Between each hip drive and the wearer's belt there is a gap of 17 mm, and in it sits an angle encoder that nobody should lean on. Fill the gap with something that protects it and holds the belt.

Datum is the hip axis, on the drive's inner plate. That plate is a disc of 30 mm radius with a 44 mm wide neck going up. The encoder is 20 mm across and 8 mm high, on a 36 × 10 mm flange, and its 3 mm cable leaves upward along the plate. M4 threads are ready in the plate, 13 mm to each side and 55 mm up. The belt's outer face is 17 mm away, and its lower edge is 29.5 mm above the axis. Long screws come through the belt from inside.

The wearer's hip presses on it all day. Keep it light. We need 20 a year.

This is a cover and a spacer in one. It is 17 mm thick, so that it carries the belt at the right distance, and its outline repeats the plate's: 30 mm round the axis, with a 44 mm neck up to 80 mm. Edges on the wearer's side are rounded to 3 mm.

It is hollow from the plate's side under a 4 mm roof. A round pocket of 23 mm radius clears the encoder's flange by 5 mm. A second pocket empties the neck but leaves a solid block, 12 × 10 mm, round each screw. These blocks reach down to the plate, so the belt's screws squeeze solid nylon and not the roof. A channel, 8 mm wide and 9 mm high, leads the cable out at the top.

Blocks inside pockets inside a curved outline suit powder printing, which needs no tool for twenty a year. PA12 is light and tough against knocks.

The part in CadQuery (millimetres):

```python
"""Hip pad. A shell that covers the encoder and holds the belt off the drive; z = 0 lies on the hip plate."""

from math import sqrt
import cadquery as cq

FRAME_X = 226
SADDLE_L = 44
SADDLE_T = 25
BELT_X = 178
HANGER_X = FRAME_X + SADDLE_T
INNER_PLATE_Z, INNER_PLATE_T, INNER_PLATE_R = -2 * SADDLE_T, 6, 30
HIP_PAD_T = HANGER_X + INNER_PLATE_Z - INNER_PLATE_T - BELT_X
HIP_PAD_SCREWS = [(-13, 55), (13, 55)]
CLEAR = {3: 3.4, 4: 4.5, 5: 5.5, 6: 6.6, 8: 8.5}


def neck(radius, top, height, blend=20):
    x = SADDLE_L / 2
    # centre of the blend arc between the disc and the straight side
    cx = x + blend
    cy = sqrt((radius + blend) ** 2 - cx**2)
    k = radius / (radius + blend)
    return (
        cq.Workplane("XY")
        .moveTo(-k * cx, k * cy)
        .threePointArc((0, -radius), (k * cx, k * cy))
        .tangentArcPoint((x, cy), relative=False)
        .lineTo(x, top)
        .lineTo(-x, top)
        .lineTo(-x, cy)
        .tangentArcPoint((-k * cx, k * cy), relative=False)
        .close()
        .extrude(height)
        .edges("|Z and >Y")
        .fillet(4)
    )


posts = cq.Workplane("XY").pushPoints(HIP_PAD_SCREWS).rect(12, 10).extrude(HIP_PAD_T - 4)
pocket = (
    cq.Workplane("XY")
    .center(0, 52)
    .rect(SADDLE_L - 6, 50)
    .extrude(HIP_PAD_T - 4)
    .edges("|Z")
    .fillet(3)
    .cut(posts)
)

result = (
    neck(INNER_PLATE_R, 80, HIP_PAD_T)
    .faces(">Z")
    .edges()
    .fillet(3)
    .cut(pocket)
    .cut(cq.Workplane("XY").circle(23).extrude(HIP_PAD_T - 4))
    .cut(cq.Workplane("XY").box(8, 90, 9, centered=(True, False, False)))
    .faces(">Z")
    .workplane(origin=(0, 0, HIP_PAD_T))
    .pushPoints(HIP_PAD_SCREWS)
    .hole(CLEAR[4], HIP_PAD_T)
)
```
